A power board in the nose of an electric helicopter needs something to stand on. The board is 110 x 104 mm, its corners rounded to 3 mm, with M3 holes 50 mm either side of its middle and 47 mm fore and aft. Its underside must sit 8 mm above the tops of the frame bars, because parts and solder joints stick out below.

All sizes run from the board's middle. Two frame bars pass underneath, one 38 mm ahead and one 17 mm behind. Each has two M3 threads facing up, 12 mm either side of centre. Nothing else holds the board, so its corners hang well outside the bars.

Stiff battery and motor leads are screwed to the board and tug at it during fitting. Hard landings reach about 6.5 g. At 54 mm ahead the nose shell leaves about 120 mm of width, and more behind. Build rate is 40 a year. Every gram in the nose counts.

A flat sheet is enough: four screws to the bars, four standoffs for the board. I laser it from 5052, 1.5 mm thick, and anodise it. There are no bends.

The outline is 114 x 108 mm, so it reaches 2 mm past the board's sides and 1.2 mm past its rounded corners, and guards its edges. The 7 mm corners help it past the shell in front.

For the standoffs I drill 4.2 mm holes at the board's own hole pattern and press in M3 clinch standoffs 8 mm long from below. That length includes the 1.5 mm sheet, so the board sits 8 mm above the bars, and the parts and joints under it have 6.5 mm above the sheet. They can't turn when the board is screwed down from above, so nobody needs a spanner underneath. The bar holes are 3.4 mm.

Two windows of 26 x 70 mm take out about 15 g of some 50. They lie between the bar screws and the side edges, and leave a strip 11 mm wide on each side and 19 mm at front and back. The corners stay tied to the middle by a closed frame.

The model, in CadQuery:

```python
"""Power tray."""

import cadquery as cq

SIDES = (1, -1)
CLEAR = {2: 2.4, 2.5: 2.9, 3: 3.4, 4: 4.5, 6: 6.6}  # ISO 273 medium
CLINCH_HOLE = 4.2
BAR_HOLE = 12
TRAY_T = 1.5
POWER_Y, POWER_BOARD, POWER_BARS = -367, (110, 104), (-405, -350)
POWER_HOLES = [(s * 50, t * 47) for s in SIDES for t in SIDES]


def both(half):
    return -half, half


def make_power_tray():
    windows = (
        cq.Workplane("XY")
        .rarray(66, 1, 2, 1)
        .rect(26, 70)
        .extrude(TRAY_T)
        .edges("|Z")
        .fillet(6)
    )
    return (
        cq.Workplane("XY")
        .rect(POWER_BOARD[0] + 4, POWER_BOARD[1] + 4)
        .extrude(TRAY_T)
        .edges("|Z")
        .fillet(7)
        .cut(windows)
        .faces(">Z")
        .workplane(origin=(0, 0, TRAY_T))
        .pushPoints(POWER_HOLES)
        .hole(CLINCH_HOLE)
        .pushPoints([(x, y - POWER_Y) for x in both(BAR_HOLE) for y in POWER_BARS])
        .hole(CLEAR[3])
    )


result = make_power_tray()
```
